Design a floor robot's front bumper (1.3 kg, 0.29 m/s), the visible skin of its front half, which slides back 3.5 when hit. Datum: robot centre on the floor, y forward, z up.

- Rear shell, same outline: radius 150 at z 18, 149.4 at z 54, then arc 48 to radius 122 at z 68.5. It ends 5.5 behind the centre line, slanting 25° forward as it goes inward. Gap: 11.
- Four towers move with the bumper: radius 140.5, 15° and 67° ahead of the centre line on each side. Seats at z 48, 6.2 across; 2.9 x 9.5 screws from below through 2.
- Fixed behind it: wall of radius 143; flange top at z 52, open at the towers, rising from radius 135 to z 63 at 122; top disc of radius 118.5.
- Rubber strips, 1.4 thick, z 39.1 to 45.9, from 11° to 30°, standing 0.8 proud.

100,000 a year.

The bumper is a large visible shell that takes knocks, so it is moulded in ABS with a 2 mm wall. The skirt's 1° lean serves as draft.

Its upper edge turns down as a lip 1.6 thick at radius 122.5, which stiffens the free rim. After 3.5 of travel the lip is still 0.5 from the top disc, and its foot at z 64.5 stays 1.5 above the deck.

Three ribs at the nose and 50° to each side have their feet at z 52.1, so a press from above lands on the flange. They start at radius 139, and the nose rib still clears the slope at 135 when pushed home.

Four bosses, 6 across at the foot, drop into the tower seats. Their pilots are 2.4 wide and about 11.5 deep, and the screws reach 7.5 into them.

Ribs and bosses are likely to leave sink marks on the visible skin if they are much thicker at the root than the usual 60% or so of the 2 mm wall. So the ribs are 1 thick at the foot, which gives 1.2 at the root; with 1.6 at the foot they would have 1.8 there, or 90%. The bosses' walls are 2.0 at the root, or 100%, and can't be much thinner, as 6 across is only about twice the screw. Instead, a ring 1.5 wide and 0.6 deep is sunk into the inside of the skin round each boss, which leaves 1.4 of wall there and less plastic to shrink at the root. The rings open downward, so they need no slide.

The strips lie in grooves 0.6 deep, which leaves 1.4 of wall. The grooves are undercuts, so each flank needs a slide in the tool.

CAD program (FreeCAD, mm):

```python
"""Bumper."""

import FreeCAD as App
import Part
from FreeCAD import Vector
from math import cos, hypot, radians, sin, sqrt, tan

SIDES = {"right": 1, "left": -1}
WALL = 2
THIN = 1.6
DRAFT = 1
RIB_DRAFT = 0.6
ROOT_R = WALL / 4
BIG_PILOT = 2.3
BIG_BOSS = 6.4
RIM_R, SKIRT_Z, CREASE_Z = 150, 18, 54
RING_R, RING_Z, SHOULDER_R = 122, 68.5, 48
TOP_Z = 70
TOP_FLAT_R = 115
NOTCH_HALF = 5.5
NOTCH_SLANT = 25
STRIP_Z = 39
STRIP_H = 7
STRIP_START = 11
STRIP_ARC = 19
STRIP_SUNK = 0.6
FLANGE_Z = 50
FLANGE_R = 135
BUMP, BUMPER_LIP_Z, BUMPER_BOSS_Z = 3.5, 64.5, 48
BUMPER_TOWER_R, SIDE_TOWER_ANGLE, NOSE_TOWER_ANGLE = 140.5, 15, 67
RIDING_RIB, RELIEF_W, RELIEF_DEPTH = 1, 1.5, 0.6  # thin ribs, and rings sunk round the bosses, against sink marks
RIB_INNER, RIB_OUTER, RIB_FOOT = FLANGE_R + BUMP + 0.5, RIM_R - WALL, FLANGE_Z + WALL + 0.1
UP = Vector(0, 0, 1)


def polar(r, angle):
    return r * cos(radians(angle)), r * sin(radians(angle))


def lean(height, draft=DRAFT):
    """How far a drafted face leans over a height."""
    return height * tan(radians(draft))


def both(*points):
    """The points, and their twins on the left."""
    return [(side * x, y) for x, y in points for side in (1, -1)]


SIDE_TOWER, NOSE_TOWER = polar(BUMPER_TOWER_R, SIDE_TOWER_ANGLE), polar(BUMPER_TOWER_R, NOSE_TOWER_ANGLE)
BUMPER_SCREWS = both(SIDE_TOWER, NOSE_TOWER)


def peg(d, z0, z1, draft=DRAFT, at=(0, 0)):
    """A drafted round peg from z0 up to z1; it narrows toward z1."""
    return Part.makeCone(d / 2, d / 2 - lean(z1 - z0, draft), z1 - z0, Vector(*at, z0))


def shoulder_centre():
    """Centre (r, z) of the shoulder's arc."""
    run, fall = RIM_R - lean(CREASE_Z - SKIRT_Z) - RING_R, RING_Z - CREASE_Z
    back = sqrt(SHOULDER_R**2 / (run**2 + fall**2) - 0.25)
    return RING_R + run / 2 - back * fall, RING_Z - fall / 2 - back * run


def shoulder_z(r, inset=0):
    """Height of the shoulder's arc at a radius, on the outside or inset below it."""
    centre_r, centre_z = shoulder_centre()
    return centre_z + sqrt((SHOULDER_R - inset) ** 2 - (r - centre_r) ** 2)


def eased(start, corner, way, r, inset):
    """Three points of the arc that rounds the corner between a rising line and the shoulder.

    The section lies outward (way 1) or inward (way -1) of the line.
    """
    centre_r, centre_z = shoulder_centre()
    centre = Vector(centre_r, 0, centre_z)
    along = (corner - start).normalize()
    inward = Vector(way * along.z, 0, -way * along.x)
    offset = start + inward * r - centre
    step = offset.dot(along)
    travel = -step + sqrt(step**2 - offset.dot(offset) + (SHOULDER_R - inset - r) ** 2)
    middle = start + inward * r + along * travel
    outward = (middle - centre).normalize()
    return [middle - inward * r, middle + (outward - inward).normalize() * r, middle + outward * r]


def hull(inset, inner_r, inner_z, crease_round=0, root_round=0):
    """Skirt and shoulder, stepping down at inner_r to inner_z."""
    low = SKIRT_Z - inset
    crease_r, top_r = RIM_R - lean(CREASE_Z - SKIRT_Z) - inset, inner_r + lean(RING_Z - inner_z, 2)
    rim, step = Vector(RIM_R - inset + lean(inset), 0, low), Vector(inner_r, 0, inner_z)
    crease = [Vector(crease_r, 0, shoulder_z(crease_r, inset))]
    top = [Vector(top_r, 0, shoulder_z(top_r, inset))]
    if crease_round:
        crease = eased(rim, crease[0], -1, crease_round, inset)
    if root_round:
        top = eased(step, top[0], 1, root_round, inset)
    middle_r = (crease[-1].x + top[-1].x) / 2
    middle = Vector(middle_r, 0, shoulder_z(middle_r, inset))
    edges = Part.makePolygon([top[0], step, Vector(0, 0, inner_z), Vector(0, 0, low), rim, crease[0]]).Edges
    if crease_round:
        edges.append(Part.Arc(*crease).toShape())
    edges.append(Part.Arc(crease[-1], middle, top[-1]).toShape())
    if root_round:
        edges.append(Part.Arc(*top[::-1]).toShape())
    section = Part.Face(Part.Wire(edges))
    return section.revolve(Vector(0, 0, 0), UP, 360)


def notch_side(y_at_rim):
    """The space ahead of the slanted, drafted line of the bumper's gaps."""
    far, near = RIM_R + 10, TOP_FLAT_R - 10
    y_far, y_near = (y_at_rim + lean(RIM_R - x, NOTCH_SLANT) for x in (far, near))
    points = [(far, y_far), (far, far), (-far, far), (-far, y_far), (-near, y_near), (near, y_near), (far, y_far)]
    z = SKIRT_Z - WALL
    plan = Part.Face(Part.makePolygon([Vector(x, y, z) for x, y in points]))
    height = TOP_Z - z
    return plan.extrude(Vector(0, lean(height, RIB_DRAFT) / cos(radians(NOTCH_SLANT)), height))


def sloped_boss(at, foot_z, roof_z, slope):
    """A screw boss that hangs from a wall which falls outward."""
    boss = peg(BIG_BOSS - 0.4, foot_z, roof_z + BIG_BOSS, -RIB_DRAFT, at)
    normal = Vector(slope * at[0] / hypot(*at), slope * at[1] / hypot(*at), 1)
    return boss.cut(Part.makeCylinder(3 * BIG_BOSS, 3 * BIG_BOSS, Vector(*at, roof_z), normal))


def boss_relief(at):
    """The hollow in the inside of the skin round a boss, which then fills its middle."""
    relief = peg(BIG_BOSS + 2 * RELIEF_W, BUMPER_BOSS_Z, RING_Z, RIB_DRAFT, at)
    return relief.common(hull(WALL - RELIEF_DEPTH, RING_R, RING_Z - WALL))


def strip_groove(side):
    """The groove in a flank of the bumper that a rubber strip lies in."""
    floor_r = RIM_R - lean(STRIP_Z - SKIRT_Z) - STRIP_SUNK
    rear_y, front_y = polar(floor_r, STRIP_START)[1] - 0.2, polar(RIM_R, STRIP_START + STRIP_ARC)[1]
    length = RIM_R + 30
    groove = Part.makeBox(length, front_y - rear_y, STRIP_H, Vector(min(0, side * length), rear_y, STRIP_Z))
    return groove.cut(peg(2 * floor_r, STRIP_Z, STRIP_Z + STRIP_H))


def boss_root(shape, at):
    """The edge where a boss meets the skin."""
    return [
        edge
        for edge in shape.Edges
        if all(
            hypot(v.X - at[0], v.Y - at[1]) < BIG_BOSS / 2 + ROOT_R and v.Z > BUMPER_BOSS_Z + 1
            for v in edge.Vertexes
        )
    ]


def rib_root(shape, angle):
    """The edges where a riding rib meets the skin; its free edges all end at the inner corners of its foot."""
    back = App.Rotation(UP, -angle)
    root = []
    for edge in shape.Edges:
        ends = [back.multVec(v.Point) for v in edge.Vertexes]
        on_rib = all(
            RIB_INNER - 1 < p.x < RIB_OUTER and abs(p.y) < RIDING_RIB and p.z > RIB_FOOT - 0.1 for p in ends
        )
        if on_rib and not any(p.x < RIB_INNER + 0.1 and p.z < RIB_FOOT + 0.1 for p in ends):
            root.append(edge)
    return sorted(root, key=lambda edge: -edge.Length)


def make_bumper():
    lip_r = RING_R + 0.5
    bumper = hull(0, lip_r, BUMPER_LIP_Z)
    bumper = bumper.cut(hull(WALL, lip_r + THIN, BUMPER_LIP_Z + 0.01, WALL, ROOT_R))
    bumper = bumper.common(notch_side(NOTCH_HALF))
    for side in SIDES.values():
        bumper = bumper.cut(strip_groove(side))
    # Bosses that the towers are screwed to, and ribs that ride on the flange
    roof = shoulder_z(BUMPER_TOWER_R, 1)
    for at in BUMPER_SCREWS:
        bumper = bumper.cut(boss_relief(at))
        bumper = bumper.fuse(sloped_boss(at, BUMPER_BOSS_Z, roof, 0.6)).removeSplitter()
        bumper = bumper.makeFillet(ROOT_R, boss_root(bumper, at))
    for at in BUMPER_SCREWS:
        bumper = bumper.cut(peg(BIG_PILOT + 0.1, BUMPER_BOSS_Z, roof - 0.7, RIB_DRAFT, at))
    rib = riding_rib()
    for angle in (40, 90, 140):
        bumper = bumper.fuse(rib.rotated(Vector(0, 0, 0), UP, angle)).removeSplitter()
        bumper = bumper.makeFillet(ROOT_R, rib_root(bumper, angle))
    return bumper


def riding_rib():
    plans = []
    for z, grow in ((RIB_FOOT, 0), (RING_Z, lean(RING_Z - RIB_FOOT, RIB_DRAFT))):
        x0, x1, y = RIB_INNER - grow, RIB_OUTER + grow, RIDING_RIB / 2 + grow
        corners = [(x0, -y), (x1, -y), (x1, y), (x0, y), (x0, -y)]
        plans.append(Part.makePolygon([Vector(*corner, z) for corner in corners]))
    return Part.makeLoft(plans, True).common(hull(1, RING_R, RING_Z - WALL))


result = make_bumper()
Part.show(result)
```
